- Pivot pin on which one propeller blade swings to fold.
- Stack, measured from the hub's back face: hub 4 mm thick, then 7.1 mm of washers and blade root, then a 2 mm plate.
- Bores: 8 mm in hub and blade bush, 6 mm in the plate. Behind the hub there is a recess, Ø10.5 and 1.2 mm deep. The back face must stay flat, because it seats on the motor.
- The plate has to be held down by an M4 screw from its side.
- The pin is bonded into the hub's bore, so that it does not turn with the screw.
- The blade pulls sideways with about 1.7 kN at 4,833 rpm, centred 7.5 mm from the back face.
- Light friction, water spray, no upkeep.
- 800 a year.

Held at both ends, the pin is a short beam. Supports lie 4.9 and 4.6 mm from the blade's pull, so it bends with about 4.0 N m. The Ø7.96 body, hollow for its thread, has 46 mm³, which gives 87 MPa. Carried by the hub alone it would bend with 1.7 kN × 3.5 mm = 6.0 N m at the hub's face, half as much again.

It is turned, tapped and parted in one set-up, so body and spigot run true. 303 stainless cuts cleanly and stands the spray. A head of Ø10 × 1.1 mm keeps the pin from being drawn out of the hub and lies 0.1 mm below the hub's back face.

At the other end a Ø5.96 spigot enters the plate and stops 0.1 mm short of its outer face, so the screw clamps the plate on the shoulder. The M4 thread is 9.5 mm deep. Both diameters have 0.04 mm of play in their bores.

The part in CadQuery (millimetres):

```python
"""Blade post."""

import cadquery as cq

PITCH = {3: 0.5, 4: 0.7, 5: 0.8}
HUB_T = 4
HUB_PLATE_T = 2
HUB_POST_D = 8
POST_HEAD, POST_SPIGOT_D, POST_PLAY, POST_TAP = (10, 1.1), 6, 0.04, 9.5  # each post is carried at both ends, by hub and hub plate
SHIM_T = 0.5
BLADE_WASHER = (8.2, 14, 0.15, 0.6)
BLADE_T = 6
HUB_POST_L = SHIM_T + BLADE_T + BLADE_WASHER[3]


def lathe(outside):
    """Solid of revolution about z: (diameter, z) along the outside, closed along the axis."""
    points = [(0, outside[0][1]), *[(d / 2, z) for d, z in outside], (0, outside[-1][1])]
    return cq.Workplane("XZ").polyline(points).close().revolve(360, (0, 0, 0), (0, 1, 0))


def pilot_depth(d, depth):
    return depth + 2 * PITCH[d]


def tap(body, d, depth):
    """A tapped hole down the middle of the top face."""
    return (
        body
        .faces(">Z").workplane(origin=(0, 0, 0)).hole(d, depth)
        .faces(">Z").workplane(origin=(0, 0, 0)).hole(d - PITCH[d], pilot_depth(d, depth))
    )


POST_SEAT, POST_SHOULDER = POST_HEAD[1] + 0.1, HUB_T + HUB_POST_L
POST_END = POST_SHOULDER + HUB_PLATE_T - 0.1
POST_OUTSIDE = [(POST_HEAD[0], POST_SEAT - POST_HEAD[1]), (POST_HEAD[0], POST_SEAT), (HUB_POST_D - POST_PLAY, POST_SEAT), (HUB_POST_D - POST_PLAY, POST_SHOULDER - 0.3),
                (HUB_POST_D - POST_PLAY - 0.6, POST_SHOULDER), (POST_SPIGOT_D - POST_PLAY, POST_SHOULDER), (POST_SPIGOT_D - POST_PLAY, POST_END - 0.3), (POST_SPIGOT_D - POST_PLAY - 0.6, POST_END)]

result = tap(lathe(POST_OUTSIDE), 4, POST_TAP)
```
